A foam barrel has a weak place: a thin ring full of air holes between its nozzle and its front tube. Two of these parts, at top and bottom inside, carry the load past it.

Datum: the nozzle's front end; lengths forward along the bore.

- Nozzle: 168 mm bore, free from −58 mm. Holes for M6 screws from outside at −49 and −33.
- Air ring: 187 mm bore, from 0 to 119 mm. Air must flow in.
- Front tube: 187 mm bore and 1.5 mm wall, from 119 mm on. Screw holes at 154 and 199.
- Load: 450 Nm of up-and-down bending if the jet strikes one deflector jaw alone.
- Water and foam rush past the inside.
- 80 a year.

Placed at top and bottom, the pair takes the bending as push and pull. Their middles are about 154 mm apart, so each carries 450 / 0.154 = 2.9 kN. A bar 14 mm deep and 12 mm thick sees 17 MPa from that, and 35 MPa where an M6 hole takes out 6 mm of its thickness.

The two bores differ by 19 mm. The bar therefore starts against the nozzle's wall, steps outwards by 9.5 mm just past its end, and then lies along the tube. That offset adds at most 2,900 × 9.5 / 392 = 70 MPa of bending where the bar is whole, which 304 carries. At the M6 hole next to the step only 6 × 14² / 6 = 196 mm³ of the 392 are left: there the bending can reach 2,900 × 9.5 / 196 = 141 MPa, and with the 35 MPa of pull 176 MPa, while 304 yields at 210 MPa. A bar 10 mm thick would keep only 131 mm³ there and reach 211 + 52 = 263 MPa, so it could take a lasting bend at that hole. The bar runs from −57 to 211 mm. On edge it covers only a 12 mm strip of the air holes and stands little in the stream.

Cut from 12 mm plate by laser, the step costs nothing; bending so stiff a bar would be harder. Four M6 threads go right through its depth, because the thin tube can't hold a thread. Stainless 304 lives in water and foam without paint.

The model, in build123d:

```python
"""Barrel strut. x runs forward along the bore, with the nozzle's front end at x = 691; y is the distance from the bore's middle."""

import math
from build123d import *

BAND_U = 665
BARREL_D = 190
BARREL_T = 1.5
BAND_SPIGOT = 26
MOUTH_D = 168
STRUT_T, STRUT_SCREW_U = 12, ((642, 658), (845, 890))  # in the nozzle, in the foam tube


def sin(a):
    return math.sin(math.radians(a))


def tan(a):
    return math.tan(math.radians(a))


X, Y, Z = Vector(1, 0, 0), Vector(0, 1, 0), Vector(0, 0, 1)


def at(point, way=Z, x=None):
    """The place whose z axis points that way."""
    way = Vector(way).normalized()
    x = Vector(x) if x is not None else Y if abs(way.X) > 0.9 else X
    return Plane(point, x - way * x.dot(way), way).location


def outline(*corners):
    """A polygon of corners (x, y), or (x, y, radius) where they are rounded, in the sketch that is being built."""
    points, turns = [Vector(c[0], c[1]) for c in corners], []
    for k, (corner, p) in enumerate(zip(corners, points)):
        if len(corner) < 3:
            turns.append([p])
            continue
        a, b = (points[k - 1] - p).normalized(), (points[(k + 1) % len(points)] - p).normalized()
        half, r = a.get_angle(b) / 2, corner[2]
        turns.append([p + a * (r / tan(half)), p + (a + b).normalized() * (r / sin(half) - r), p + b * (r / tan(half))])
    edges = []
    for before, turn in zip([turns[-1], *turns], turns):
        if (turn[0] - before[-1]).length > 1e-6:
            edges.append(Edge.make_line(before[-1], turn[0]))
        if len(turn) > 1:
            edges.append(Edge.make_three_point_arc(*turn))
    face = Face(Wire(edges))
    add(face if face.normal_at().Z > 0 else -face)


def spots(face, points):
    """Places on a face, given as a plane or a location."""
    face = face.location if isinstance(face, Plane) else face
    return [face * Pos(*p) for p in points]


def holes(face, points, d, depth):
    """Plain holes into a face of the piece that is being built."""
    add([place * Solid.make_cylinder(d / 2, depth, Plane.XY.offset(-depth)) for place in spots(face, points)], mode=Mode.SUBTRACT)


(first, _), (_, last) = STRUT_SCREW_U
low, high = (math.sqrt(d ** 2 - STRUT_T ** 2) / 2 for d in (MOUTH_D, BARREL_D - 2 * BARREL_T))
mouth = BAND_U + BAND_SPIGOT + 1
with BuildPart() as strut:
    with BuildSketch():
        outline((first - 8, low), (mouth, low), (mouth + 20, high), (last + 12, high, 3), (last + 12, high - 14, 3), (mouth + 60, high - 14), (mouth, low - 14), (first - 8, low - 14))
    extrude(amount=STRUT_T / 2, both=True)
    for row, w in zip(STRUT_SCREW_U, (low, high)):
        holes(at((0, w, 0), Y), [(u, 0) for u in row], 6, 14)

result = strut.part
```
